- Job: one of two supports that give a robot's lift a true, flat footing on a welded chassis, which warps in welding.
- Datum: lift's centre, x forward. This support lies on the +y side; the second is the same piece turned half a turn.
- Below: 6 mm steel base plate, into which the lift's screws also reach.
- Beside: upright steel plate, inner face at y 119.
- Above: cast foot reaching x and y ±111, and y ±114 in the middle, where its round drum bulges out, with M8 screws at (±95, 95) and an 8 mm dowel at (76, 101).
- Inboard: a camera opening up to y 61 must stay free.
- Load: half of 10.3 kN downward, and ±7.9 kN from 1.5 kN m of tilting over 190 mm.
- Quantity: 6000 a year. Indoors.

A welded plate isn't flat enough for a lift, and facing the whole chassis would be slow. A separate bar gives a small face to machine: 232 x 39 mm, from y = 80 to the upright plate.

It is laser-cut from S355 with 1 mm to spare and welded in. Then it is faced to 5 mm together with its partner, so both lie in one plane. Tapping and reaming follow, through bar and base plate together. The M8 screws thus get 5 + 6 = 11 mm of thread, and the dowel stands in both.

At 116 mm each way the bar reaches 5 mm past the casting's foot. Its inner corners are rounded to 6 mm. With one dowel hole in each bar, a single pattern serves both sides.

CAD program (build123d, mm):

```python
"""Lift seat. One of two bars, each along an upright plate of the chassis, on which the lift stands; they are faced, tapped and reamed once the chassis is welded.
x and y count from the lift's centre, z from the ground, 34 below the bar."""

from build123d import *

BASE_Z = 28
BASE_T = 6
FLOOR = BASE_Z + BASE_T
SPINE_Y = 119
SEAT_X, SEAT_Y, SEAT_T = 116, 80, 5
SEAT_Z = FLOOR + SEAT_T
FOOT_BOLTS = 190
DOWELS = [(76, 101), (-76, -101)]
DOWEL_SEAT = 7.97


def grid(dx, dy, x=0, y=0):
    return [(x + i * dx / 2, y + j * dy / 2) for i in (-1, 1) for j in (-1, 1)]


def rods(points, d, z0, z1, mode=Mode.ADD, plane=Plane.XY):
    """Round bosses from z0 to z1 above a plane, in the part that is being built."""
    with Locations(plane), Locations(*[(x, y, (z0 + z1) / 2) for x, y in points]):
        Cylinder(d / 2, abs(z1 - z0), mode=mode)


def holes(points, d, z0, z1, plane=Plane.XY):
    rods(points, d, z0, z1, Mode.SUBTRACT, plane)


def outline(corners):
    """A sketch from corners (x, y) or (x, y, radius)."""
    with BuildSketch() as sketch:
        with BuildLine():
            Polyline(*[c[:2] for c in corners], close=True)
        make_face()
        for x, y, r in [c for c in corners if len(c) > 2]:
            fillet(sketch.vertices().sort_by_distance((x, y, 0))[0], r)
    return sketch.sketch


def prism(sketch, z0, z1, plane=Plane.XY):
    with BuildPart() as solid:
        with BuildSketch(plane.offset(z0)):
            add(sketch)
        extrude(amount=z1 - z0)
    return solid.part


with BuildPart() as seat:
    add(prism(outline([(-SEAT_X, SPINE_Y), (-SEAT_X, SEAT_Y, 6), (SEAT_X, SEAT_Y, 6), (SEAT_X, SPINE_Y)]), FLOOR, SEAT_Z))
    holes(grid(FOOT_BOLTS, FOOT_BOLTS)[1::2], 8, FLOOR, SEAT_Z)
    holes(DOWELS[:1], DOWEL_SEAT, FLOOR, SEAT_Z)

result = seat.part
```
